A robot's forearm telescopes by rack. Your part is the gear on the motor's shaft; an idler carries its motion to the rack.

The shaft is 8 mm across with a 2 mm key, whose top is 4.8 mm from the axis. It turns at 17 rpm with 4 N m, and 6 N m at peak, in both directions. The idler's axis is 21 mm away. It has 24 teeth of module 1, a 20 degree pressure angle and a 6 mm face.

Both gears run between two walls 6.5 mm apart. Rain, grit and road salt reach them along the rack, and the room drains but isn't sealed. Nobody will grease it often. The gear will be fixed to the shaft with retaining compound. Make 100 a year.

The centre distance and the idler leave 2 × 21 − 24 = 18 teeth. The open questions are strength, the wall over the key, and rust.

At the 6 N m peak the teeth carry 6 / 0.009 = 667 N. With a 6 mm face and a form factor of 0.31, the bending stress is about 360 MPa. That, the grit and the salt lead me to stainless 420, which can be hardened. The gear is turned, hobbed and broached, then hardened, and the bore is ground afterwards to restore its fit.

The face is 6 mm, as wide as the idler's, and leaves 0.5 mm of play between the walls. The keyway reaches 5 mm from the axis, and its corners, 1 mm to either side, reach 5.1 mm. They lie under tooth gaps, whose roots are at 7.75 mm, so 2.65 mm of steel remains over the key at the thinnest place. There is no hub, because the room has no width for one. One end of the bore has a lead-in for the shaft.

The part in build123d (millimetres):

```python
"""Telescope pinion."""

import math
from build123d import *

LEAD_IN = 0.5
SIDES = (-1, 1)
PINION_TEETH = 18
GEAR_W = 6
Z = (0, 0, 1)
NZ = (0, 0, -1)
UP, DOWN = (Align.CENTER, Align.CENTER, Align.MIN), (Align.CENTER, Align.CENTER, Align.MAX)


def polar(r, angle):
    return r * math.cos(math.radians(angle)), r * math.sin(math.radians(angle))


def holes(points, way, d, depth):
    """Plain holes; way points out of the face that they start in."""
    with Locations(*[Plane(origin=p, z_dir=way) for p in points]):
        Cylinder(d / 2, depth, align=DOWN, mode=Mode.SUBTRACT)


def seat(point, way, d, depth):
    """A bore that fits, with its lead-in."""
    holes([point], way, d, depth)
    with Locations(Plane(origin=point, z_dir=way)):
        Cone(d / 2, d / 2 + LEAD_IN, LEAD_IN, align=DOWN, mode=Mode.SUBTRACT)


def keyway(width, top, z0, z1):
    """A broached keyway toward +x."""
    with Locations((top / 2, 0, (z0 + z1) / 2)):
        Box(top, width, abs(z1 - z0), mode=Mode.SUBTRACT)


def involute_wheel(module, teeth, backlash):
    """The section of a 20 degree involute wheel, with a tooth on +x."""
    pitch_r, pressure = teeth * module / 2, math.radians(20)
    base, tip, root = pitch_r * math.cos(pressure), pitch_r + module, pitch_r - 1.25 * module
    involute = lambda a: math.tan(a) - a
    half = lambda r: math.degrees(math.pi / 2 / teeth - backlash / 2 / pitch_r + involute(pressure) - involute(math.acos(min(base / r, 1))))
    radii = [max(base, root) + (tip - max(base, root)) * f for f in (0, 0.2, 0.45, 0.7, 1)]
    edges = []
    for k in range(teeth):
        turn = 360 * k / teeth
        for way in SIDES:
            edges.append(Edge.make_spline([Vector(polar(r, turn + way * half(r))) for r in radii]))
            if base > root:
                edges.append(Edge.make_line(polar(root, turn + way * half(root)), polar(base, turn + way * half(base))))
        edges.append(Edge.make_three_point_arc(polar(tip, turn - half(tip)), polar(tip, turn), polar(tip, turn + half(tip))))
        edges.append(Edge.make_three_point_arc(polar(root, turn + half(root)), polar(root, turn + 180 / teeth), polar(root, turn + 360 / teeth - half(root))))
    return Face(Wire(edges))


SPUR_BACKLASH = 0.08
PINION_KEY = (2, 5)
teeth = PINION_TEETH
z = (-GEAR_W / 2, GEAR_W / 2)
bore = 8
key = PINION_KEY
hub = None

with BuildPart() as gear:
    extrude(Plane.XY.offset(z[0]) * involute_wheel(1, teeth, SPUR_BACKLASH), z[1] - z[0], dir=Z)
    if hub:
        z = hub[1]
        with Locations((0, 0, z[0])):
            Cylinder(hub[0] / 2, z[1] - z[0], align=UP)
        seat((0, 0, z[1]), Z, bore, 1)
    seat((0, 0, z[0]), NZ, bore, z[1] - z[0])
    if key:
        keyway(*key, *z)

result = gear.part
```
